Inside a toy motor cube this part holds the geared motor and the battery cell. 60,000 a year.

Datum: output axis and gearhead front face; u sideways, v up, w outward (mm).

- Gearhead: 4 mm bush on the axis; M1.6 threads at u 4, v ±5.5. The 15 mm round motor is centred on u 4, behind.
- Housing: walls 34.6 apart at v 0, 35 at its open ends; 1.5 wide slots in both from w −0.05. Entry is downward.
- Shelf: top at v −15.3, 1.2 thick, 3.3 hole at u −5.8, w 6.2. A 1.7 mm screw comes up through it.
- Cell: u −6.9 to −13.9, v −15.1 to 9.9, w −0.5 to −20.5, on a 1 mm pad facing the motor. Keep the two apart.
- Circuit boards at v ±13.5 need support near u 3.5, behind their charging contacts. The lower board starts at u 0.4.
- Rear cover, below: its cross-shaped socket rises to v −15.1, centred on u 0, w −7.8; span 11, arms 3.9 wide.
- Fork on the housing's wall behind the motor: gap 1.2 wide at u −5.3, v ±1.7, from w −21 back.
- A flag sweeps 11 mm radius from w 3.1 to 6.1.
- Torque: 45 mN·m peak.

One ABS moulding replaces a motor bracket and a battery tray, so motor and cell go into the housing as one unit.

A 1.4 mm plate takes the gearhead and slides down the slots. It is 34.7 mm wide at the axis, just tight between the walls there, and narrows above and below so that it enters easily.

A wall, 1.4 mm thick at the plate and thinned by its draft to 0.9 mm at the far end, runs back between motor and cell into the housing's fork and carries the cell's pad. It stands about 1.1 mm from the motor, so the cell is not heated by contact. A short ledge lies 0.2 mm under the cell.

Below, a 4.6 mm pillar stands on the shelf, and the screw draws it down. Its 3.2 mm nose enters the hole and stops the plate from turning: 45 mN·m at 15.3 mm is 2.9 N. The pillar's top corner stays 11.4 mm from the axis, outside the flag's sweep, and its middle is cored.

Two horns end 0.1 mm short of the boards and prop them.

The model, in build123d:

```python
"""Motor carrier."""

from functools import cache
from build123d import *

DRAFT = 0.6  # degrees, on the long faces along the mould's pull
SLIP = 0.1  # clearance of a locating hole, and of the horns from the boards
PLAY = 0.2  # clearance between mouldings, under the cell and of the motor screws' holes
RUN = 0.3  # clearance of the ledge's end from the rear cover's socket
LEAD = 0.3  # lead-in chamfers
EDGE = 38
RIM = 1
WALL = 1.5
HALF = EDGE / 2
INNER = HALF - WALL
CARRIER_SCREW = (14, -5.8)
PILOT = 1.35
COLLAR_H = 1
RIB = 1.2
CROSS_W = 2.1
CROSS_DEPTH = 3
CROSS_WALL = 0.9
BOSS_TOP = HALF - CROSS_DEPTH - CROSS_WALL
BOARD_Z = 14.5
BOARD_T = 1
BOARD_UNDER = BOARD_Z - BOARD_T
CELL = (20, 7, 25)
CELL_Z = -2.6
MOTOR_D = 15
MOTOR_OFF = 4  # the gearhead's shaft is off centre, so the motor lies away from the cell
GEARHEAD_FACE = 7.8
BUSH_D = 4
MOUNT_PITCH = 11
MOUNT_D = 1.6
MOUNTS = [(MOTOR_OFF, MOUNT_PITCH / 2), (MOTOR_OFF, -MOUNT_PITCH / 2)]
CARRIER_T, CARRIER_W, CARRIER_BAND, HORN_Y, HORN_W = 1.4, 34.7, 6, 3.5, 3
SHIELD_Y, SHIELD_END, SHIELD_T, LEDGE_W = -5.3, -14.6, 1.4, 6.5
CARRIER_PILLAR = 4.6
PILLAR_TOP = -10.9
NOSE_D = 3.2
SHELF_T = 1.2
SHELF_Z = COLLAR_H - INNER + SHELF_T
ON = (Align.CENTER, Align.CENTER, Align.MIN)
UNDER = (Align.CENTER, Align.CENTER, Align.MAX)


def mouth(d, lead=LEAD):
    """The room of a lead-in chamfer on a hole that is entered downward through z = 0."""
    with BuildPart() as room:
        Cone(d / 2, d / 2 + lead, lead, align=UNDER)
    return room.part


PILLAR_AT = Vector(CARRIER_SCREW[1], SHELF_Z, CARRIER_SCREW[0] - GEARHEAD_FACE)
PILLAR_CORE = (CARRIER_PILLAR - 2 * RIB, PILLAR_TOP - SHELF_Z - CARRIER_T, PILLAR_AT.Z - CARRIER_T - CARRIER_PILLAR / 2)


@cache
def make_carrier():
    """The motor's plate and the cell's wall. Its widest point is tight between the shell's sides at the output's axis,
    its pillar's nose enters the shelf, and two horns back the boards under the charging contacts."""
    side, horn, ledge = CARRIER_W / 2, BOARD_UNDER - SLIP, CELL_Z - CELL[2] / 2 - PLAY
    top, foot = CELL_Z + CELL[2] / 2, ledge - RIB
    with BuildPart() as carrier:
        with BuildSketch():
            Polygon((side, 0), (side - LEAD, CARRIER_BAND), (HORN_Y + HORN_W, MOTOR_D / 2), (HORN_Y + HORN_W / 2, horn), (HORN_Y - HORN_W / 2, horn),
                    (HORN_Y - HORN_W, top), (SHIELD_Y - SHIELD_T, top), (LEAD - side, CARRIER_BAND / 2), (-side, 0), (LEAD - side, -CARRIER_BAND / 2),
                    (SHIELD_Y - LEDGE_W - RIM, -CARRIER_BAND), (SHIELD_Y - LEDGE_W - RIM, foot), (PILLAR_AT.X + CARRIER_PILLAR / 2 + RIM, foot),
                    (HORN_Y - HORN_W, PILLAR_TOP), (HORN_Y - HORN_W / 2, -horn), (HORN_Y + HORN_W / 2, -horn), (HORN_Y + HORN_W, -MOTOR_D / 2),
                    (side - RIM, -CARRIER_BAND), align=None)
            Circle((BUSH_D + SLIP) / 2, mode=Mode.SUBTRACT)
            with Locations(*MOUNTS):
                Circle((MOUNT_D + PLAY) / 2, mode=Mode.SUBTRACT)
        extrude(amount=CARRIER_T)
        add(mouth(BUSH_D + SLIP), rotation=(0, 180, 0), mode=Mode.SUBTRACT)

        # the wall between motor and cell, and the ledge on which the cell stands; both keep clear of the rear cover's socket
        with BuildSketch(), Locations((SHIELD_Y, PLAY - BOSS_TOP)):
            Rectangle(SHIELD_T, top + BOSS_TOP - PLAY, align=(Align.CENTER, Align.MIN))
        extrude(amount=GEARHEAD_FACE - SHIELD_END, dir=(0, 0, -1), taper=DRAFT)
        with BuildSketch(), Locations((SHIELD_Y, foot)):
            Rectangle(SHIELD_T, 2 * RIB, align=(Align.CENTER, Align.MIN))
            Rectangle(LEDGE_W, RIB, align=(Align.MAX, Align.MIN))
        extrude(amount=GEARHEAD_FACE - CROSS_W / 2 - CROSS_WALL - RUN, dir=(0, 0, -1), taper=DRAFT)

        # the cored pillar for the screw that comes up through the shelf; its foot, which the mould's slide forms, has no draft
        with BuildSketch(Plane.XY.offset(CARRIER_T)), Locations((PILLAR_AT.X, PILLAR_AT.Y - PLAY)):
            Rectangle(CARRIER_PILLAR, PILLAR_TOP - SHELF_Z + PLAY, align=(Align.CENTER, Align.MIN))
        extrude(amount=PILLAR_AT.Z + CARRIER_PILLAR / 2 - CARRIER_T, taper=DRAFT)
        with Locations((PILLAR_AT.X, PILLAR_AT.Y, CARRIER_T)):
            Box(EDGE, EDGE, EDGE, align=(Align.CENTER, Align.MAX, Align.MIN), mode=Mode.SUBTRACT)
            Box(*PILLAR_CORE, align=(Align.CENTER, Align.MIN, Align.MIN), mode=Mode.SUBTRACT)
        with Locations(Plane(PILLAR_AT, z_dir=(0, -1, 0))):
            Cylinder(NOSE_D / 2, SHELF_T - PLAY, align=ON)
            with Locations((0, 0, SHELF_T - PLAY)):
                Cylinder(PILOT / 2, SHELF_T - PLAY + PILLAR_TOP - SHELF_Z, align=UNDER, mode=Mode.SUBTRACT)
                add(mouth(PILOT, PLAY), mode=Mode.SUBTRACT)
    return carrier.part


result = make_carrier()
```
